This part is the moving half of the folding joint on a drone's arm. It carries the arm's tube.

1. Datum: the arm's axis, level with the fold pin. Distances run outward along the arm.
2. The pin is 5 mm, 21 mm to the side of the axis, in a fork 33.2 mm wide. Washers and springs take 2.4 mm on each side.
3. The arm folds by 102° toward the pin and must stop there against the fork's floor, 9.7 mm inboard.
4. The fixed half is a half pipe on the side away from the pin, from 9 to 38 mm.
5. A sleeve locks both halves. Its M36 × 1.5 thread engages between 12 and 21.5 mm. Its cone, 5.7° to the axis, starts at 26 mm with a 33.8 mm diameter.
6. The carbon tube is 30 × 27 mm, starts at 52 mm and must never work loose.
7. Leads need a 20 mm bore.
8. The rotor lifts with 118 N. On four arms it is up to 538 mm out and lifts along the pin; on two it is 393 mm out and lifts almost square to the pin.
9. 3,600 a year, outdoors.

The part is round apart from the ear for the pin. I start from a 6061 profile that already has the ear in its section, which saves milling it from a large block. The thread, cone and spigot are turned together, so they share one axis. Then half the pipe is milled away, and the pin hole is reamed.

The ear is 28 mm wide, which leaves 2.6 mm per side for the 2.4 mm of washers and springs. Its outer corner is placed to meet the fork's floor at 102°, so no separate stop is needed.

The weakest section is the half pipe at 38 mm, where it is 30 mm outside and 20 mm inside. Without help from the other half, the long arms load it with 59 N m / 1,063 mm³ = 55 MPa. The two short arms bend it flatwise, which is worse: 42 N m / 395 mm³, or about 110 MPa. Both are well below this alloy's yield.

The spigot is 42 mm long and 26.9 mm across, which leaves 0.05 mm all round for adhesive. Two M3 threads at 86 mm take screws that back up the bond.

The part in CadQuery (millimetres):

```python
"""Arm tongue."""

import cadquery as cq

SIDES = (1, -1)
TUBE_D = 30
TUBE_BORE = 27
TUBE_START = 52
PIN_Y = 21
PIN_D = 5
EAR_BACK, EAR_FRONT, EAR_OUT, EAR_HALF, EAR_BEVEL = 5, 9, 8, 14, 2.5
LOCK_D = 36
LOCK_THREAD = (12, 23)
RELIEF_D = 33.6
LAP_END = 38
LOCK_NOSE = [(15.7, LAP_END), (16.9, 26), (16.9, 24.1), (LOCK_D / 2, LOCK_THREAD[1])]
LOCK_ROOT = [(LOCK_D / 2, LOCK_THREAD[0]), (RELIEF_D / 2, LOCK_THREAD[0]), (RELIEF_D / 2, EAR_FRONT)]
TONGUE_END, TONGUE_BORE, TONGUE_FLATS, TUBE_SCREW_X, LAP_GAP, EAR_RELIEF, FLANK_R = 94, 20, 37.5, 86, 0.5, 2.5, 6
SPIGOT = [(12.7, TONGUE_END), (TUBE_BORE / 2 - 0.05, TONGUE_END - 1), (TUBE_BORE / 2 - 0.05, TUBE_START), (TUBE_D / 2, TUBE_START), (TUBE_D / 2, LAP_END)]

TONGUE_HALF = [(-TONGUE_FLATS / 2, 8), (-8, TONGUE_FLATS / 2), (8, TONGUE_FLATS / 2), (8 + TONGUE_FLATS / 2 - EAR_HALF, EAR_HALF),
               (PIN_Y + EAR_OUT - EAR_BEVEL, EAR_HALF), (PIN_Y + EAR_OUT, EAR_HALF - EAR_BEVEL)]
TONGUE_SECTION = [*TONGUE_HALF, *((y, -z) for y, z in reversed(TONGUE_HALF))]
FLANK_END = LOCK_THREAD[0]

lap = [(-10, EAR_RELIEF), (EAR_FRONT + LAP_GAP, EAR_RELIEF), (EAR_FRONT + LAP_GAP, 0), (LAP_END + LAP_GAP, 0), (LAP_END + LAP_GAP, -30), (-10, -30)]
profile = [(0, TONGUE_END), *SPIGOT, *LOCK_NOSE, *LOCK_ROOT, (0, EAR_FRONT)]

ear = cq.Workplane("YZ", origin=(-EAR_BACK, 0, 0)).polyline(TONGUE_SECTION).close().extrude(EAR_BACK + EAR_FRONT)
spigot = cq.Workplane("XY").polyline([(s, r) for r, s in profile]).close().revolve(360, (0, 0, 0), (1, 0, 0))
bore = cq.Workplane("YZ", origin=(-EAR_BACK, 0, 0)).circle(TONGUE_BORE / 2).extrude(TONGUE_END + EAR_BACK)

part = ear.union(spigot).cut(bore)
part = part.cut(cq.Workplane("XY").polyline(lap).close().extrude(30, both=True))

for s in SIDES:
    flank = (
        cq.Workplane("XZ")
        .center((FLANK_END - 30) / 2, s * (EAR_HALF + 40) / 2)
        .rect(FLANK_END + 30, 40 - EAR_HALF)
        .extrude(20, both=True)
        .edges("|Y")
        .fillet(FLANK_R)
    )
    part = part.cut(flank)

pin_hole = cq.Workplane("XY").center(0, PIN_Y).circle(PIN_D / 2).extrude(EAR_HALF + 1, both=True)
screw_holes = cq.Workplane("XY").center(TUBE_SCREW_X, 0).circle(3 / 2).extrude(TUBE_BORE / 2, both=True)

result = part.cut(pin_hole).cut(screw_holes)
```
